- Carries the electrics inside a robot's cross-shaped body and insulates them from its metal deck.
- Datum: body centre, x along the spine.
- Deck: M4 threads at (±285, ±47) and (±39, ±296). Under the batteries it is open, 68 mm wide.
- Keep clear of 12 mm posts at (±34, ±34), and stay within x = ±317, where the lifting straps cross the deck, and y = ±316.
- Two batteries, 300 x 50 x 48 mm, 1.5 kg each, centred at x = ±164, each held by 20 mm straps at x = ±105 and ±215.
- M3 fixings, through ears 2 mm thick: (0, ±205), (0, ±291), (37, 218), (37, 272), (-37, -218), (-37, -272), (±22, 73), (±22, 123), (±27, 165).
- Circuit board, M3: (±39.5, -50.5), (±39.5, -193.5).
- One a year, indoors.

One flat sheet can do this job. Acrylic insulates, and a laser cuts the outline, the strap slots and the post holes in one pass, with no tooling for a single piece.

The outline is a cross, 632 mm long on a 112 mm wide spine and 616 mm on a 92 mm wide arm. That stays inside the limits at both ends.

The thickness comes from the threads. An M3 x 8 screw through a 2 mm ear leaves 6 mm in the sheet, two diameters, so I take 8 mm, and drill and tap the fixing holes directly. No nuts are then needed underneath, where the deck lies.

Each strap has a pair of slots, 22 x 8 mm, right beside the battery, and passes below through the deck's opening. The posts get 14 mm holes, 1 mm clear all round. Eight 4.5 mm holes take the screws into the deck.

CAD program (CadQuery, mm):

```python
"""Deck tray. z = 0 is its underside, 58 mm below the body's centre."""

import cadquery as cq

CLEAR = {3: 3.4, 4: 4.5, 5: 5.5}
BATTERY = (300, 50, 48)
STRAP_W = 20
PALLET_STRAPS = (105, 215)
BMS_EARS = 86
CONTACTOR_EARS = 50
CONVERTER_EARS = 54
PALLET_BOARD = (152, 88)
BOARD_EDGE = 4.5
PALLET_UNITS = {"board": (0, -122), "bms": (0, 248), "fuse": (37, 245), "relay": (22, 98), "converter": (0, 165)}
FUSE_EARS = 54
SPINE_HALF, ARM_HALF = 56, 46
PILLAR_D, PILLAR_AT = 12, 34
DECK_TRAY_T, DECK_TRAY_X, DECK_TRAY_Y = 8, 316, 308
TRAY_HOLES = ((285, 47), (39, 296))


def corners(x, y):
    return [(sx * x, sy * y) for sx in (1, -1) for sy in (1, -1)]


def ears(span):
    return [(span / 2, 0), (-span / 2, 0)]


def board_holes(size):
    return corners(size[0] / 2 - BOARD_EDGE, size[1] / 2 - BOARD_EDGE)


def place_at(x, y, turn=0):
    return cq.Location((x, y, 0), (0, 0, 1), turn)


def on(place, points):
    return [(place * cq.Location((x, y, 0))).toTuple()[0][:2] for x, y in points]


PILLAR_POINTS = corners(PILLAR_AT, PILLAR_AT)
DECK_TRAY_POINTS = [p for at in TRAY_HOLES for p in corners(*at)]
BMS_PLACES = [place_at(0, 0, turn) * place_at(*PALLET_UNITS["bms"], 90) for turn in (0, 180)]
FUSE_PLACES = [place_at(0, 0, turn) * place_at(*PALLET_UNITS["fuse"], 90) for turn in (0, 180)]
RELAY_PLACES = [place_at(side * PALLET_UNITS["relay"][0], PALLET_UNITS["relay"][1], 90) for side in (1, -1)]
STEP_DOWN_PLACE = place_at(*PALLET_UNITS["converter"])
PALLET_BOARD_PLACE = place_at(*PALLET_UNITS["board"], 90)
PALLET_FIXINGS = [
    p
    for places, span in (
        (BMS_PLACES, BMS_EARS),
        (FUSE_PLACES, FUSE_EARS),
        (RELAY_PLACES, CONTACTOR_EARS),
        ([STEP_DOWN_PLACE], CONVERTER_EARS),
    )
    for place in places
    for p in on(place, ears(span))
]
PALLET_BOARD_FIXINGS = on(PALLET_BOARD_PLACE, board_holes(PALLET_BOARD))
STRAP_POINTS = [p for x in PALLET_STRAPS for p in corners(x, (BATTERY[1] + DECK_TRAY_T) / 2)]


def make_deck_tray():
    arms = cq.Workplane("XY").rect(2 * ARM_HALF, 2 * DECK_TRAY_Y).extrude(DECK_TRAY_T)
    tray = (
        cq.Workplane("XY")
        .rect(2 * DECK_TRAY_X, 2 * SPINE_HALF)
        .extrude(DECK_TRAY_T)
        .union(arms)
        .edges("|Z")
        .fillet(6)
    )
    cutters = (
        cq.Workplane("XY")
        .pushPoints(PILLAR_POINTS)
        .circle(PILLAR_D / 2 + 1)
        .extrude(DECK_TRAY_T)
        .pushPoints(DECK_TRAY_POINTS)
        .circle(CLEAR[4] / 2)
        .extrude(DECK_TRAY_T)
        .pushPoints(PALLET_FIXINGS + PALLET_BOARD_FIXINGS)
        .circle(1.5)
        .extrude(DECK_TRAY_T)
        .pushPoints(STRAP_POINTS)
        .rect(STRAP_W + 2, DECK_TRAY_T)
        .extrude(DECK_TRAY_T)
    )
    return tray.cut(cutters)


result = make_deck_tray()
```
